- Tilting plate that a cinema camera of 8 kg screws down on; a hard landing doubles its weight.
- Datum: tilt axis, x across, y to the rear. The underside lies 8 mm above the axis.
- Hinge lugs below, 9.8 mm wide, centred on x = ±53 and reaching from y = -7 to 27, with M3 threads at y = 11 and 23.
- A 6 mm thick stay below on x = 0, from y = -86 to -70, with M3 threads at y = -82 and -74.
- The heaviest camera's main screw, 3/8-16, sits at (0, -33). Other cameras use 3/8-16 or 1/4-20 in various places.
- Camera bases are flat, so nothing may stand above the top.
- 40 a year, in dust and sun.

A flat base on three supports needs only a flat plate: 3 mm phenolic laminate, routed, with the six fixing screws countersunk from above so that a camera sits flush.

The main screw lies between lugs and stay. As a beam over 63 mm, 160 N there gives 2.4 N m. Even if only 61 mm of the width shares it, the stress is 27 MPa.

The plate is 138 mm wide over the lugs and narrows toward the nose, 160 mm long in all. Two 10 mm holes on the centre line take 3/8-16 screws, and six 6.5 mm holes take 1/4-20. Two more places hold pressed 1/4-20 nuts, for accessories that screw in from above. Slots 3.5 mm wide and small windows lighten the sides and give straps a hold.

CAD program (CadQuery, mm):

```python
"""Camera plate. x and y count from the tilt axis; z = 0 is the underside, 8 above that axis."""

import math
import cadquery as cq

PLATE = 3
PLAY = 0.1  # gap between each hinge lug and its mate on the base
M3_HOLE = 3.2
QUARTER_INCH = 6.35  # 1/4-20 UNC, the camera thread of ISO 1222
PIVOT_X = 48
LUG_T = 9.8
PLATE_LUG_SCREWS = (11, 23)
STAY_SCREWS = (-82, -74)
CSK_D = 6.8  # countersink for ISO 10642 M3
CAMERA_EDGE = [(20, 26, 8), (42, 35, 8), (69, 35, 3), (69, -30, 10), (28, -100, 25), (20, -125, 4)]
CAMERA_SEAT = -33  # the hole under the camera's weight
CAMERA_HOLES = [(0, CAMERA_SEAT, 10), (0, 7, 10),  # for 3/8-16 camera screws
                (13.5, -104, 6.5), (45, -40, 6.5), (14, 18, 6.5),  # for 1/4-20
                (0, -67, 5), (0, -48, 5), (14, -48, 5), (0, -8, 5), (14, -15, 5), (65, 22, 2.5), (65, -11, 2.5), (21, -62, 2.5), (17.5, -119, 2.5), (0, -121, 2.5)]
CAMERA_SLOTS = [((24.5, -71), (24.5, -96)), ((32, -40), (32, -59)), ((54, -46), (42, -67)), ((43, -26), (62, -26)), ((43, 30), (62, 30))]
CAMERA_WINDOWS, CAMERA_WINDOW_Y = (31, 40, 49), -4
CAMERA_NUT = (32.5, -76)


def outline(points):
    """A closed profile of straight lines through (x, y, radius of that corner)."""
    profile = cq.Workplane("XY")
    for i, (x, y, r) in enumerate(points):
        before, after = points[i - 1], points[(i + 1) % len(points)]
        p = cq.Vector(x, y)
        a, b = (cq.Vector(*before[:2]) - p).normalized(), (cq.Vector(*after[:2]) - p).normalized()
        half = a.getAngle(b) / 2
        reach = r / math.tan(half)
        start, end = p + a * reach, p + b * reach
        middle = p + (a + b).normalized() * (r / math.sin(half) - r)
        profile = profile.lineTo(start.x, start.y) if i else profile.moveTo(start.x, start.y)
        profile = profile.threePointArc((middle.x, middle.y), (end.x, end.y))
    return profile.close()


def mirrored_x(points):
    return points + [(-p[0], *p[1:]) for p in reversed(points)]


PRESS_NUTS = {3: (4.2, 6.3, 1.5), 4: (5.4, 7.9, 2), QUARTER_INCH: (8.7, 11, 4)}  # shank, body, height
PRESS_HOLES = {d: shank - 0.06 for d, (shank, _, _) in PRESS_NUTS.items()}
PLATE_LUG_X = PIVOT_X + PLAY + LUG_T / 2
PLATE_SCREWS = [(side * PLATE_LUG_X, y) for side in (1, -1) for y in PLATE_LUG_SCREWS] + [(0, y) for y in STAY_SCREWS]

plate = outline(mirrored_x(CAMERA_EDGE)).extrude(PLATE).faces(">Z").workplane(origin=(0, 0, PLATE))

for x, y, d in CAMERA_HOLES:
    plate = plate.pushPoints(list({(x, y), (-x, y)})).hole(d)

for side in (1, -1):
    for (x0, y0), (x1, y1) in CAMERA_SLOTS:
        length = math.hypot(x1 - x0, y1 - y0) + 3.5
        angle = math.degrees(math.atan2(y1 - y0, side * (x1 - x0)))
        plate = (
            plate.pushPoints([(side * (x0 + x1) / 2, (y0 + y1) / 2)])
            .slot2D(length, 3.5, angle)
            .cutBlind(-PLATE)
        )

windows = (
    cq.Workplane("XY")
    .pushPoints([(side * x, CAMERA_WINDOW_Y) for side in (1, -1) for x in CAMERA_WINDOWS])
    .rect(6, 16)
    .extrude(PLATE)
    .edges("|Z")
    .fillet(2)
)

result = (
    plate.cut(windows)
    .pushPoints([(side * CAMERA_NUT[0], CAMERA_NUT[1]) for side in (1, -1)])
    .hole(PRESS_HOLES[QUARTER_INCH])
    .pushPoints(PLATE_SCREWS)
    .cskHole(M3_HOLE, CSK_D, 90)
)
```
